- A touch point for technicians: a small cap on a sheet-steel support inside a server sled, easy to recognise as a place where a finger may press.
- Datum: an M3 thread in the support's flat top; x toward the sled's side wall, y rearward, z up from that top, in mm.
- Flat top: x -4.2 to 4.25, y -16 to 28. From x -4.2 to -6.2 the sheet rounds down into its bend. The thread is 2 deep or more.
- The side wall stands at x 4.25.
- Nothing may rise above z 5.3, the sled's top.
- Load: a finger's push, 20 N.
- Warm air, up to 55 °C; flame class V0.
- Quantity: 40,000 a year.

A finger needs a raised, smooth pad, and the screw needs a low seat beside it. The cap has both: a plate 2 mm thick under the screw, and behind it a pad 15 mm long that rises to 5.2 mm. The pad starts 5 mm from the screw's axis, so a 5.5 mm head clears it.

I mould it in PC-ABS V0, coloured blue so that it stands out from black plastic and bare steel. The pad is hollow from below, with 1.6 mm walls. A solid block would sink as it cools.

The cap is 8 mm wide, which leaves 0.25 mm to the side wall. That wall stops it from turning either way. Outward, the rear corner, 20 mm behind the screw's axis, meets it after 0.25 / 20 = 0.0125 rad, or 0.7°. Inward, the front corner, 4.5 mm ahead of the axis, meets it after about 0.25 / 4.5 = 0.056 rad, or 3°, with the screw central in its hole. Within that play only the screw's grip holds it, which is enough for a push straight down.

The model, in CadQuery:

```python
"""Card clip. Cap on the card support; about its screw."""

import cadquery as cq

WALL = 1.6

result = (
    cq.Workplane("XY")
    .center(0, 7.75)
    .rect(8, 24.5)
    .extrude(2)
)

result = result.union(
    cq.Workplane("XY", origin=(0, 12.5, 2))
    .rect(8, 15)
    .extrude(5.2 - 2, taper=1)
)

result = result.cut(
    cq.Workplane("XY", origin=(0, 12.5, 0))
    .rect(8 - 2 * WALL, 15 - 2 * WALL)
    .extrude(5.2 - WALL, taper=1)
)

result = result.cut(cq.Workplane("XY").circle(3.4 / 2).extrude(2))
```
